Glue drips from a nozzle above a moving table, and this cover keeps them off the rails and belt below. It can be held only at its ends, by two plates 530 mm apart with M3 screws 54 mm to either side of the centreline and 23.5 mm above the deck. The table's carriage moves under and round it: its plate is 26 mm high out to 40 mm from the centreline, its wings are 18.5 mm high from 47 mm outward, and its cheeks begin at 61 mm. Rubber buffers on the carriage's two ends reach 28 mm, at 22 mm to either side of the centreline, and the fixed stop blocks near the cover's ends are 28 mm high out to 29 mm. The table itself passes over at 33 mm. Someone may lean on the middle with 50 N, and 600 covers are needed a year.

Held at two ends only, a flat strip would bend onto the carriage, so the stiffness has to come from the section. I use a crowned skin about 1.7 mm thick between two solid edge lips, 8 mm wide and about 8 mm high. Together they give some 3,600 mm4, and 50 N in the middle bends the cover as a beam by 0.6 mm. The skin is 4.3 mm above the carriage's plate at the centreline, but only 1.7 mm above its buffers, and these set the crown's height. A crown of 3 mm over the same lips would clear the buffers by 0.9 mm and sag by 0.8 mm, and the 0.1 mm between is less than an extrusion's tolerance. With 4 mm, the sag leaves 1.1 mm. That is room for the tolerance and for the dent that a hand makes in the skin itself, 0.3 mm at most.

The lips also take the M3 end threads, 7 mm deep, so no brackets are needed. They end 20 mm above the deck, 1.5 mm over the carriage's wings, and the 116 mm width leaves 3 mm to each cheek. The crest at 32 mm stays 1 mm under the table, and the 4 mm crown lets glue run to the sides. The two end plates have the same outline, so I ask their designer to raise their crest by 1 mm, to 32 mm as well.

An extrusion in 6063 gives skin, crown and lips at once. What is left is sawing to 530 mm and tapping the ends.

CAD program (build123d, mm):

```python
"""Y cover. Crowned strip that keeps glue off rails and belt."""

from build123d import *

Y_HALF = 265
Y_WIDTH = 116
Y_COVER_TOP, Y_CROWN, Y_COVER_T, Y_COVER_LIP, Y_COVER_LOW = 32, 4, 1.7, 7, 20
END_HIGH_SCREW = (54, 23.5)
PITCH = {3: 0.5, 4: 0.7, 5: 0.8, 6: 1, 8: 1.25, 10: 1.5}
SIDES = (-1, 1)
HANG = (Align.CENTER, Align.CENTER, Align.MAX)


def seats(points, way):
    """A place on each point, with its z axis out of the face."""
    return [Plane(p, z_dir=way).location for p in points]


def holes(points, way, d, depth):
    with Locations(*seats(points, way)):
        Cylinder(d / 2, depth, align=HANG, mode=Mode.SUBTRACT)


def tapped(points, way, m, depth):
    """Blind threads; the core hole runs on for three pitches."""
    holes(points, way, m, depth)
    holes(points, way, m - PITCH[m], depth + 3 * PITCH[m])


def crowned(width, low, edge, crest):
    with BuildSketch(mode=Mode.PRIVATE) as section:
        with BuildLine():
            Polyline((-width / 2, edge), (-width / 2, low), (width / 2, low), (width / 2, edge))
            ThreePointArc((width / 2, edge), (0, crest), (-width / 2, edge))
        make_face()
    return section.sketch


with BuildPart() as cover:
    with BuildSketch(Plane.YZ):
        add(crowned(Y_WIDTH, Y_COVER_LOW, Y_COVER_TOP - Y_CROWN, Y_COVER_TOP))
        under = Y_COVER_TOP - Y_COVER_T
        add(crowned(Y_WIDTH - 2 * Y_COVER_LIP - 2, 0, under - Y_CROWN + 1, under), mode=Mode.SUBTRACT)
    extrude(amount=Y_HALF, both=True)
    for side in SIDES:
        tapped([(side * Y_HALF, a * END_HIGH_SCREW[0], END_HIGH_SCREW[1]) for a in SIDES], (side, 0, 0), 3, 7)

result = cover.part
```
